The outer side wall of a bench seat's zipped cover, running along both sides and the back. Lengths are ahead of the hinge, heights from the pad's underside.
- The pad runs from 45 to 414 mm. It is 384 mm wide from the front to about 256 mm, narrowing to 366 mm at the back, with 20 mm rear corners.
- Its top is at 60 mm, sloping down to 36 mm over the last 60 mm at the back.
- A slot 82 mm wide, open at the front, reaches back to 306 mm and leaves a lobe on either side. Its wall is a separate piece.
- Each front end is a round lobe of 43 mm radius, centred at 371 mm and 17 mm up. The lobe's underside rises rearward at 28 degrees.
- One panel covers the top and wraps the lobes. Its edges turn 14 mm down onto the sides.
- Top edges are rounded to 7 mm. A 1 mm lining closes the underside.
- It must resist sweat and wiping. 2,000 a year.

I make this wall one strip of 1 mm vinyl-coated cloth, die cut flat. It runs down one side, round the back and up the other, so there is no upright seam at the rear corners to split or catch.

The edge seam lies 8 mm in from the pad's outline. That clears the 7 mm rounding and leaves 6 mm of the panel's 14 mm turn-down for stitching. The strip is therefore 51 mm high along the sides, from the lining at 1 mm to 52 mm, and drops with the slope to about 27 mm up at the back.

At the front the same 8 mm inset turns each end into a rounded tab of 35 mm radius, which closes the side of the lobe. Its lower edge follows the 28 degree belly up to the lining.

The part in build123d (millimetres):

```python
"""Seat border."""

from functools import cache
from math import cos, radians, sin
from build123d import *

VINYL = 1
SEAM_AT = 8
SEAT_NOSE, SEAT_W, SEAT_BACK_W, SEAT_H, SEAT_RAMP, SEAT_R = -414, 384, 366, 60, 60, 20
SEAT_BACK = -45
PAD_LOW = 36  # height of the pad's top at its rear end
LOBE_R, BELLY, SLOT_W, SLOT_END = 43, 28, 82, -306


def polar(r, angle):
    return Vector(r * cos(radians(angle)), r * sin(radians(angle)))


def inward(sketch, inset):
    with BuildSketch() as smaller:
        add(sketch)
        if inset:
            offset(amount=-inset)
    return smaller.sketch


def seat_plan(front=SEAT_NOSE - 20):
    half = [(front, SEAT_W / 2), (SLOT_END + 50, SEAT_W / 2), (SEAT_BACK, SEAT_BACK_W / 2)]
    with BuildSketch() as plan:
        Polygon(*((x, -y) for x, y in half), *half[::-1], align=None)
        fillet(plan.vertices().group_by(Axis.X)[-1], SEAT_R)
        fillet(plan.vertices().group_by(Axis.X)[1], 600)
        with Locations((SLOT_END, 0)):
            RectangleRounded(200, SLOT_W, 4, align=(Align.MAX, Align.CENTER), mode=Mode.SUBTRACT)
    return plan.sketch


NOSE = Vector(SEAT_NOSE + LOBE_R, SEAT_H - LOBE_R)  # the lobes' axis


def nose_profile(rear, low):
    """The round lobe with the top that runs on from it, closed behind by the given corners."""
    with BuildSketch() as profile:
        with BuildLine():
            nose = CenterArc(NOSE, LOBE_R, 90, 180 + low)
            Polyline(nose @ 1, *rear, nose @ 0)
        make_face()
    return profile.sketch


def seat_profile():
    rear, floor = SEAT_BACK + SEAT_RAMP / 2, SEAT_H - 2 * LOBE_R
    with BuildSketch() as profile:
        add(nose_profile([(rear, floor), (rear, PAD_LOW - (SEAT_H - PAD_LOW) / 2), (SEAT_BACK - SEAT_RAMP, SEAT_H)], 0))
        fillet(profile.vertices().group_by(Axis.Y)[-1].sort_by(Axis.X)[-1], 150)
    return profile.sketch


def lobe_profile():
    """A lobe's belly rises to the pad's underside at the slot's end."""
    corner = NOSE + polar(LOBE_R, BELLY - 90) + polar(100, BELLY)
    return nose_profile([corner, (corner.X, SEAT_H)], BELLY)


def side_view(profile, lobe=None):
    """A border seen from the side: from the lining up to the seam."""
    with BuildSketch() as view:
        add(inward(profile, SEAM_AT))
        split(bisect_by=Plane.XZ.offset(-VINYL), keep=Keep.BOTTOM)
        if lobe:
            add(inward(lobe, SEAM_AT))
    return view.sketch


def border(plan, view):
    with BuildPart() as strip:
        extrude(plan - inward(plan, VINYL), 2 * SEAT_H, both=True)
        extrude(Plane.XZ * view, SEAT_W, both=True, mode=Mode.INTERSECT)
    return strip.part


@cache
def seat_borders():
    return border(seat_plan(), side_view(seat_profile(), lobe_profile())).solids().sort_by(SortBy.VOLUME)


result = seat_borders()[1]
```
